This shaft brings a belt pulley's turning into the robot's wrist reducer. Datum: the inner face of its bearing, which is 25 x 47 x 16; Z points to the pulley. The pulley has a bore of 19 from Z 16 to 46, and must be drawn against the bearing. The reducer's input gear has a bore of 19 too, open at Z -16 and 30.5 deep, and needs a shoulder there. Both take keys 6 x 6 x 20 and an M6 end screw. A seal for a 28 mm shaft runs between Z -9 and -2.

Torque peaks at 54 N m, at up to 2625 rev/min. The belt pulls with 1.2 kN at Z 43. Grease on the gear's side, dry on the other. 300 a year.

Everything slides on from the two ends, so the diameters fall away from a collar in the middle. The collar is 28 across and 16 long: one end stops the gear, the other the bearing, and the seal runs on it between them.

The ends are 18.98 for the 19 bores. Each stops 0.5 short of its bore's end, so that the screws clamp gear and pulley, not the shaft. The bearing's seat is 25.01, a light press.

At the step beside the bearing, the belt's pull bends the shaft to 1200 x 27 / 671 = 48 N/mm², and the torque adds 40 in shear. 42CrMo4 carries that easily; it is chosen because it also hardens by induction, which the seal's lip needs. The track and the bearing's seat are ground.

Both keyways lie in one line, so they are milled in one set-up.

The part in CadQuery (millimetres):

```python
"""A5 shaft. Z points to the pulley, as in the brief, but the brief's datum, the bearing's inner face, lies at Z 116 here."""

import cadquery as cq

METRIC = {3: (0.5, 2.5, 3.4, 6.5), 4: (0.7, 3.3, 4.5, 8), 5: (0.8, 4.2, 5.5, 10), 6: (1, 5, 6.6, 11), 8: (1.25, 6.8, 9, 15), 10: (1.5, 8.5, 11, 18), 12: (1.75, 10.2, 13.5, 20), 16: (2, 14, 17.5, 26), 20: (2.5, 17.5, 22, 33)}

ARM_MOTOR_SHAFT = 19  # A4, A5
A5_TOP = 162
A5_BEARING, A5_BEARING_Z, A5_TRACK = (25, 47, 16), 116, 28  # double-row 3005 for the overhung pulley, behind a shaft seal 28 x 40 x 7
A5_BEARING_TOP = A5_BEARING_Z + A5_BEARING[2]
SHAFT_FROM = 70
SHAFT_COLLAR = 100
SHAFT_TO = A5_TOP - 0.5
SHAFT_END = ARM_MOTOR_SHAFT - 0.02
KEY, KEY_SEAT, KEY_PLACES = (6, 6, 20), 3.5, (85, 149)  # DIN 6885 A
TAP, TAP_DEPTH = 6, 14
PITCH, CORE = METRIC[TAP][:2]

collar = (
    cq.Workplane("XY", origin=(0, 0, SHAFT_COLLAR))
    .circle(A5_TRACK / 2)
    .extrude(A5_BEARING_Z - SHAFT_COLLAR)
    .faces("<Z").edges().chamfer(1)
    .faces(">Z").edges().chamfer(0.5)
)

bearing_seat = (
    cq.Workplane("XY", origin=(0, 0, A5_BEARING_Z))
    .circle((A5_BEARING[0] + 0.01) / 2)
    .extrude(A5_BEARING_TOP - 0.3 - A5_BEARING_Z)
    .faces(">Z").edges().chamfer(0.5)
)

key_seats = (
    cq.Workplane("YZ", origin=(ARM_MOTOR_SHAFT / 2 - KEY_SEAT, 0, 0))
    .pushPoints([(0, z) for z in KEY_PLACES])
    .slot2D(KEY[2], KEY[0], 90)
    .extrude(KEY_SEAT)
)

shaft = (
    cq.Workplane("XY", origin=(0, 0, SHAFT_FROM))
    .circle(SHAFT_END / 2)
    .extrude(SHAFT_TO - SHAFT_FROM)
    .faces("<Z").edges().chamfer(1)
    .faces(">Z").edges().chamfer(0.5)
    .union(collar)
    .union(bearing_seat)
    .cut(key_seats)
)

# A blind thread is drilled three pitches deeper.
for end in (">Z", "<Z"):
    shaft = shaft.faces(end).workplane().cboreHole(CORE, TAP, TAP_DEPTH, TAP_DEPTH + 3 * PITCH)

result = shaft
```
